This gear drives a servo's horn through the standard 25-tooth, 5.9 mm spline, between 13.6 and 17.4 mm above the underside of its lower bearing, and an M3 screw holds the horn. From that datum, two 6 x 10 x 2.5 mm bearings start at 0 and 9.4, the lower one on a fixed post inside it and the upper one in the housing; a hardened 14-tooth pinion, module 0.5 and shifted by +0.54, drives it at 2.29 : 1 from 12.0 mm away, between 1.8 and 6.5, with a 14.8 mm wheel above 6.5 on the same axis; a sensor peg 2.08 mm thick and 3.5 mm wide ends at 5.0; and a 2.5 x 5 mm steel pin at 5.7 mm radius, in line with the peg's width, must meet stops above 6.6. It carries 1.27 N m and 64 N sideways at the horn, and 200,000 are needed a year.

Wheel, shaft and spline are one piece of brass, because a joint between them would have to carry the full 1.27 N m. C360 turns, hobs and broaches quickly. Its limit is wear: the flanks see about 900 MPa at stall by estimate.

The 32 teeth are 4.4 mm wide and shifted out by 0.6, which fills the 12.0 mm centres and thickens the brass tooth. Its root is still more stressed than any section of the shaft: about 220 MPa at stall, where half-hard C360 yields at about 310 MPa. The lower bearing is pressed into a 9.99 mm seat in the underside, so it adds no height. The upper one slides over the 5.9 mm spline onto a 6.0 mm journal.

The shaft's weakest section is the 5.3 mm undercut below the spline, round the M3 thread: 1.27 N m gives about 48 MPa of shear, and 64 N at the tip, 4.3 mm above, adds about 21 MPa of bending.

A 2.0 mm slot pinches the sprung peg. Two flats on the hub are parallel to it and clock the stop pin's hole. That hole leaves about 0.7 mm to the tooth roots.

The model, in CadQuery:

```python
"""Output gear."""

import math
import cadquery as cq

CHAMFER = 0.3
LEAD_IN = 0.15
PRESSURE_ANGLE = 20
WHEEL_OUT = (0.5, 32, 0.6, 0.1, 0.01)  # module, teeth, shift, topped, backlash; shift and topped in modules; backlash is this gear's share of the mesh's
OUT_H = 17.4
SPLINE_D, SPLINE_ROOT, SPLINE_TEETH, SPLINE_LAND, SPLINE_H = 5.9, 5.4, 25, 0.06, 3.8  # standard 25T horn spline with straight vee flanks
UNDERCUT_D, UNDERCUT_W = 5.3, 0.5  # takes the chips at the spline's foot
TIP_D, TIP_H, SINK_D = 4.9, 0.7, 4.1
HORN_THREAD, HORN_PITCH, HORN_DEPTH, HORN_DRILL_DEPTH = 3.0, 0.5, 6.0, 7.5  # M3 horn screw
HUB_D, HUB_H, WHEEL_OUT_H = 13.0, 1.8, 4.4
HUB_FLATS, HUB_FLAT_H = 12.0, 1.6  # parallel to the slot, they clock the stop pin to it
COLLAR_D, COLLAR_TOP = 6.8, 9.4
BEARING_ID = 6.0
BEARING_W = 2.5
BEARING_SEAT, JOURNAL_TOP = 9.99, 12.2  # N7 seat of the ring that turns
RELIEF_D, RELIEF_H = 8.4, 0.2  # keeps a shoulder off the inner ring
SLOT_L, SLOT_W, SLOT_DEPTH, SLOT_LEAD = 5.0, 2.0, 2.5, 0.2  # for the potentiometer's peg
STOP_R = 5.7
STOP_DEPTH = 2.5
STOP_HOLE, STOP_PILOT_D, STOP_PILOT_DEPTH = 2.48, 2.3, 3.0


def tip_r(gear):
    module, teeth, shift, topped, _ = gear
    return module * (teeth / 2 + 1 + shift - topped)


def polar(r, angle):
    return r * math.cos(angle), r * math.sin(angle)


def toothed(gear, z=0.0):
    """The outline of an involute gear at height z, with a tooth on +X."""
    module, teeth, shift, _, backlash = gear
    alpha, pitch, tip = math.radians(PRESSURE_ANGLE), module * teeth / 2, tip_r(gear)
    base, root = pitch * math.cos(alpha), pitch + module * (shift - 1.25)
    thick = module * (math.pi / 2 + 2 * shift * math.tan(alpha)) - backlash
    involute = lambda a: math.tan(a) - a
    half = lambda r: thick / (2 * pitch) + involute(alpha) - involute(math.acos(base / r))
    step = 2 * math.pi / teeth
    flank = [root + share * (tip - root) for share in (0, 0.15, 0.4, 0.7, 1)]
    tooth = [(r, -half(r)) for r in flank] + [(r, half(r)) for r in reversed(flank)]
    outline = cq.Workplane("XY", origin=(0, 0, z)).moveTo(*polar(root, -half(root)))
    for k in range(teeth):
        p = [polar(r, k * step + angle) for r, angle in tooth]
        outline = (
            outline.threePointArc(p[1], p[2])
            .threePointArc(p[3], p[4])
            .lineTo(*p[5])
            .threePointArc(p[6], p[7])
            .threePointArc(p[8], p[9])
            .lineTo(*polar(root, (k + 1) * step - half(root)))
        )
    return outline.close()


def serration(crest_d, root_d, teeth, land=0.0):
    """The corners of a ring of straight vee teeth, counterclockwise from the tooth on +X."""
    step, half = 2 * math.pi / teeth, land / crest_d
    tooth = [(crest_d / 2, angle) for angle in sorted({-half, half})] + [(root_d / 2, step / 2)]
    return [polar(r, k * step + angle) for k in range(teeth) for r, angle in tooth]


def turned(points):
    """A round feature on the Z axis from half its section: (radius, height) points."""
    return cq.Workplane("XZ").polyline(points).close().revolve(360, (0, 0, 0), (0, 1, 0))


wheel_top, spline_z = HUB_H + WHEEL_OUT_H, OUT_H - SPLINE_H
spline_r, journal, seat, core = SPLINE_D / 2, BEARING_ID / 2, BEARING_SEAT / 2, (HORN_THREAD - HORN_PITCH) / 2

# The spline; under it undercut, journal, shoulder, wheel and hub
gear = turned([(0, 0), (HUB_D / 2 - LEAD_IN, 0), (HUB_D / 2, LEAD_IN), (HUB_D / 2, wheel_top), (COLLAR_D / 2, wheel_top), (COLLAR_D / 2, COLLAR_TOP), (journal, COLLAR_TOP),
               (journal, JOURNAL_TOP), (spline_r, JOURNAL_TOP + CHAMFER), (spline_r, spline_z - UNDERCUT_W), (UNDERCUT_D / 2, spline_z - UNDERCUT_W), (UNDERCUT_D / 2, spline_z),
               (spline_r, spline_z), (spline_r, OUT_H - TIP_H), (TIP_D / 2, OUT_H), (0, OUT_H)])
spline_gaps = (
    cq.Workplane("XY", origin=(0, 0, spline_z))
    .circle(SPLINE_D)
    .polyline(serration(SPLINE_D, SPLINE_ROOT, SPLINE_TEETH, SPLINE_LAND))
    .close()
    .extrude(SPLINE_H)
)
flat_y = (HUB_FLATS + HUB_D) / 2
flats = cq.Workplane("XY").pushPoints([(0, -flat_y), (0, flat_y)]).rect(HUB_D, HUB_D).extrude(HUB_FLAT_H)
gear = gear.cut(spline_gaps).cut(flats).union(toothed(WHEEL_OUT, HUB_H).extrude(WHEEL_OUT_H))

# Seat of the lower bearing, slot for the peg, hole for the stop pin
slot_z = BEARING_W + RELIEF_H
gear = gear.cut(turned([(0, 0), (seat + CHAMFER, 0), (seat, CHAMFER), (seat, BEARING_W), (RELIEF_D / 2, BEARING_W), (RELIEF_D / 2, slot_z), (0, slot_z)]))
gear = gear.cut(cq.Workplane("XY", origin=(0, 0, slot_z)).slot2D(SLOT_L, SLOT_W).extrude(SLOT_DEPTH))
gear = gear.edges(
    cq.selectors.BoxSelector((-SLOT_L / 2 - 0.1, -SLOT_W, slot_z - 0.1), (SLOT_L / 2 + 0.1, SLOT_W, slot_z + 0.1), boundingbox=True)
).chamfer(SLOT_LEAD)
stop = cq.Workplane("XY", origin=(-STOP_R, 0, wheel_top))
gear = gear.cut(stop.circle(STOP_HOLE / 2).extrude(-STOP_DEPTH))
stop = cq.Workplane("XY", origin=(-STOP_R, 0, wheel_top))
gear = gear.cut(stop.circle(STOP_PILOT_D / 2).extrude(-STOP_PILOT_DEPTH))

# Countersunk thread for the horn screw
drilled, tapped = OUT_H - HORN_DRILL_DEPTH, OUT_H - HORN_DEPTH
gear = gear.cut(turned([(0, drilled - 0.6 * core), (core, drilled), (core, tapped), (HORN_THREAD / 2, tapped), (HORN_THREAD / 2, OUT_H - (SINK_D - HORN_THREAD) / 2),
                        (SINK_D / 2, OUT_H), (0, OUT_H)]))

result = gear
```
